This is the frame of a small air gripper and the front cover of its cylinder; 1,500 are needed a year, as light as possible, for dry air up to 0.7 MPa. From the guide rail's seat, with x along the rail, y rearward and z up from the rod's axis, the cylinder's face is at y = 16.3 (14 H7 bore, four M2.5 threads on 16 x 27.4), and the piston's bumper lands at y = 21.8. A 5.94 mm rod passes through with a 1.5 mm cord seal, and a 12.5 x 1 ring seals the cylinder. Two levers, 5 mm thick, swing on 3 x 20 shafts at x = ±7, y = 9.5, reach back to y = 14.3, and are fitted from the front 2.4 mm outboard. The rail takes M2.5 screws from behind at x = ±16.25, z = ±7.25 and 3 mm dowels at x = ±17.75; brackets need M3 pairs 23.2 apart on both broad sides.

Low mass and many milled faces point to 6061-T6 flat bar, hard anodised for the sliding rod. Spigot, 6 mm rod bore and both seal grooves are turned in one chucking, so they share an axis.

The spigot is 13.96 mm in diameter and ends at y = 21.8, where the bumper lands. The rod seal's groove is 8.64 mm across, which leaves 1.35 mm for the 1.5 mm cord, a 10% squeeze.

The levers share one slot, 5.2 mm wide and 14.5 deep. At 29.4 mm long, it lets each lever go in outboard and slide home. Their shafts are pressed in with 0.02 mm of interference.

The flange is 2 mm thick. Full pressure pushes with 0.7 x 154 = 108 N, only 27 N a screw. Notches in its sides open a straight path to the rail screws, whose heads sit in 5 mm counterbores.

CAD program (build123d, mm):

```python
"""Body."""

from math import cos, radians, sin, tan
from build123d import *

EDGE = 0.2
LEAD_IN = 0.3
DRILL_POINT = 140
REAM_STOCK = 0.2
PRESS = 0.02
M3 = (3, 0.5, 2.5)
PIVOT_X, PIVOT_Y = 7, 9.5
PLATE_L, PLATE_T, BODY_H, PLATE_CHAMFER = 42.4, 7, 21.4, 0.8
BOOT_GROOVE_Y, BOOT_GROOVE_W, BOOT_GROOVE_DEPTH = 5.2, 1.2, 0.7
FLANGE_D, FLANGE_Y, FLANGE_T, FLANGE_BLEND = 36.6, 14.3, 2, 0.5
BODY_L = FLANGE_Y + FLANGE_T
TOP_NOTCH_Z, TOP_NOTCH_R, TOP_NOTCH_ANGLE = 15.4, 3, 64
SIDE_NOTCH_R, SIDE_NOTCH_ANGLE, LIP_CHAMFER = 2.75, 50, 0.5
EAR_PITCH_X, EAR_PITCH_Z = 16, 27.4  # four ISO 4762 M2.5 screws go straight into the host from the front, past the rail
SCREW_HOLE_D = 2.9  # ISO 273 medium clearance for M2.5
MOUNT_PITCH, MOUNT_Y = 23.2, 3.3
MOUNT_THREAD, MOUNT_DRILL = 5, 5.8  # depths, and the same pair underneath
CYLINDER_BORE = 14  # the host's H7 bore
SPIGOT_D, SPIGOT_L = CYLINDER_BORE - 0.04, 5.5
SPIGOT_END = BODY_L + SPIGOT_L
GASKET_Y, GASKET_ROOT, GASKET_CORD, GASKET_GROOVE = 19.5, 12.5, 1, 1.4
ROD_BORE = 6
ROD_SEAL_Y = 19.2
ROD_SEAL_ROOT = 8.64
ROD_SEAL_GROOVE = 2
POCKET_L, POCKET_W, POCKET_DEPTH, POCKET_LEAD_IN, ROD_RELIEF_D = 29.4, 5.2, 14.5, 0.4, 6.5
MOUTH_L, MOUTH_W, MOUTH_DEPTH = 30.6, 7.2, 4.5  # room for the jaws that hold a lever by its nose while it is fitted
SHAFT_D = 3
DOWEL_D = 3
DOWEL_PITCH = 35.5
DOWEL_DEPTH = 5.2
DOWEL_DRILL = 5.8
RAIL_SCREW_X, RAIL_SCREW_Z = 16.25, 7.25
COUNTERBORE_D = 5
COUNTERBORE_Y = 5
OUTWARD = (Align.MIN, Align.CENTER)
REARWARD = Rot(-90, 0, 0)


def across(y):
    """The plane square to the piston at y, facing the fingertips: sketch x is x, sketch y is z."""
    return Plane.XZ.offset(-y)


def bore(d, depth, chamfer=EDGE, through=False):
    """A hole from z = 0 down, chamfered at each mouth."""
    r = d / 2
    end = [(r, chamfer - depth), (r + chamfer, -depth)] if through else [(r, -depth)]
    with BuildPart(mode=Mode.PRIVATE) as hole:
        with BuildSketch(Plane.XZ):
            Polygon((0, 0), (0, -depth), *end[::-1], (r, -chamfer), (r + chamfer, 0), align=None)
        revolve(axis=Axis.Z)
    return hole.part


def blind_hole(d, depth, drill_d, drill_depth, chamfer=EDGE):
    """A tapped or reamed blind hole from z = 0 down, with its pilot hole and the drill's point."""
    r, pilot = d / 2, drill_d / 2
    point = drill_depth + pilot / tan(radians(DRILL_POINT / 2))
    with BuildPart(mode=Mode.PRIVATE) as hole:
        with BuildSketch(Plane.XZ):
            Polygon((0, 0), (0, -point), (pilot, -drill_depth), (pilot, -depth), (r, -depth), (r, -chamfer), (r + chamfer, 0), align=None)
        revolve(axis=Axis.Z)
    return hole.part


def notch(radius, angle, reach=8):
    """A round-bottomed V that opens toward +x."""
    half = radians(angle / 2)
    heel = (-radius * sin(half), radius * cos(half))
    lip = (heel[0] + reach * cos(half), heel[1] + reach * sin(half))
    with BuildSketch(mode=Mode.PRIVATE) as vee:
        with BuildLine():
            Polyline(heel, lip, (lip[0], -lip[1]), (heel[0], -heel[1]))
            ThreePointArc((heel[0], -heel[1]), (-radius, 0), heel)
        make_face()
    return vee.sketch


def flange_outline():
    """The round flange: a notch between each pair of ears, and one along each rail screw."""
    top, side = notch(TOP_NOTCH_R, TOP_NOTCH_ANGLE), notch(SIDE_NOTCH_R, SIDE_NOTCH_ANGLE)
    with BuildSketch(mode=Mode.PRIVATE) as outline:
        Circle(FLANGE_D / 2)
        with PolarLocations(TOP_NOTCH_Z, 2, start_angle=90):
            add(top, mode=Mode.SUBTRACT)
        with PolarLocations(0, 2):
            with Locations(*[Location((RAIL_SCREW_X, s * RAIL_SCREW_Z), s * SIDE_NOTCH_ANGLE / 2) for s in (1, -1)]):
                add(side, mode=Mode.SUBTRACT)
        chamfer([v for v in outline.vertices() if abs(v.X) > RAIL_SCREW_X + LIP_CHAMFER and abs(v.Y) > LIP_CHAMFER], LIP_CHAMFER)
    return outline.sketch


flange = flange_outline()
mount_hole = blind_hole(M3[0], MOUNT_THREAD, M3[2], MOUNT_DRILL)
dowel_hole = blind_hole(DOWEL_D - PRESS, DOWEL_DEPTH, DOWEL_D - REAM_STOCK, DOWEL_DRILL, LEAD_IN)
shaft_hole = bore(SHAFT_D - PRESS, BODY_H, through=True)
ear_hole = bore(SCREW_HOLE_D, FLANGE_T, through=True)
with BuildPart() as body:
    # Front plate, with a groove in each end for a dust boot
    with BuildSketch(across(0)) as plate:
        Rectangle(PLATE_L, BODY_H)
        chamfer(plate.vertices(), PLATE_CHAMFER)
    extrude(amount=-PLATE_T)
    chamfer(body.faces().sort_by(Axis.Y)[0].edges(), LEAD_IN)
    with Locations((PLATE_L / 2, BOOT_GROOVE_Y), (-PLATE_L / 2, BOOT_GROOVE_Y)):
        Box(2 * BOOT_GROOVE_DEPTH, BOOT_GROOVE_W, BODY_H, mode=Mode.SUBTRACT)
    # Barrel, whose two flats blend into the flange with its ears
    with BuildSketch(across(PLATE_T)):
        add(flange)
    extrude(amount=PLATE_T - BODY_L)
    with BuildSketch(Plane.YZ):
        with GridLocations(0, 2 * BODY_H, 1, 2):
            RectangleRounded(2 * FLANGE_Y, BODY_H, FLANGE_BLEND)
    extrude(amount=PLATE_L / 2, both=True, mode=Mode.SUBTRACT)
    with Locations(across(FLANGE_Y)):
        with GridLocations(EAR_PITCH_X, EAR_PITCH_Z, 2, 2):
            add(ear_hole, mode=Mode.SUBTRACT)
    # Spigot that closes the host's cylinder, and the rod's bore
    with BuildSketch(across(BODY_L)):
        Circle(SPIGOT_D / 2)
    extrude(amount=-SPIGOT_L)
    with BuildSketch(across(0)):
        Circle(ROD_BORE / 2)
    extrude(amount=-SPIGOT_END, mode=Mode.SUBTRACT)
    chamfer(body.faces().sort_by(Axis.Y)[-1].edges(), LEAD_IN)
    with BuildSketch():
        with Locations((GASKET_ROOT / 2, GASKET_Y)):
            Rectangle(GASKET_CORD, GASKET_GROOVE, align=OUTWARD)
        with Locations((0, ROD_SEAL_Y)):
            Rectangle(ROD_SEAL_ROOT / 2, ROD_SEAL_GROOVE, align=OUTWARD)
    revolve(axis=Axis.Y, mode=Mode.SUBTRACT)
    # Lever pocket, with its wider mouth and a lead-in
    with BuildSketch(across(0)):
        SlotOverall(MOUTH_L, MOUTH_W)
    extrude(amount=-MOUTH_DEPTH, mode=Mode.SUBTRACT)
    with BuildSketch(across(MOUTH_DEPTH)):
        SlotOverall(POCKET_L + 2 * POCKET_LEAD_IN, POCKET_W + 2 * POCKET_LEAD_IN)
    extrude(amount=-2 * POCKET_LEAD_IN, taper=45, mode=Mode.SUBTRACT)
    with BuildSketch(across(0)):
        SlotOverall(POCKET_L, POCKET_W)
        Circle(ROD_RELIEF_D / 2)
    extrude(amount=-POCKET_DEPTH, mode=Mode.SUBTRACT)
    # Rail screws and dowels
    with Locations(Pos(0, PLATE_T, 0) * REARWARD):
        with GridLocations(2 * RAIL_SCREW_X, 2 * RAIL_SCREW_Z, 2, 2):
            CounterBoreHole(SCREW_HOLE_D / 2, COUNTERBORE_D / 2, PLATE_T - COUNTERBORE_Y)
    with Locations(across(0)):
        with GridLocations(DOWEL_PITCH, 0, 2, 1):
            add(dowel_hole, mode=Mode.SUBTRACT)
    # Lever shafts, and the M3 holes of both broad faces
    with Locations((0, PIVOT_Y, BODY_H / 2)):
        with GridLocations(2 * PIVOT_X, 0, 2, 1):
            add(shaft_hole, mode=Mode.SUBTRACT)
    with Locations(*[Rot(0, turn, 0) * Pos(0, MOUNT_Y, BODY_H / 2) for turn in (0, 180)]):
        with GridLocations(MOUNT_PITCH, 0, 2, 1):
            add(mount_hole, mode=Mode.SUBTRACT)

result = body.part
```
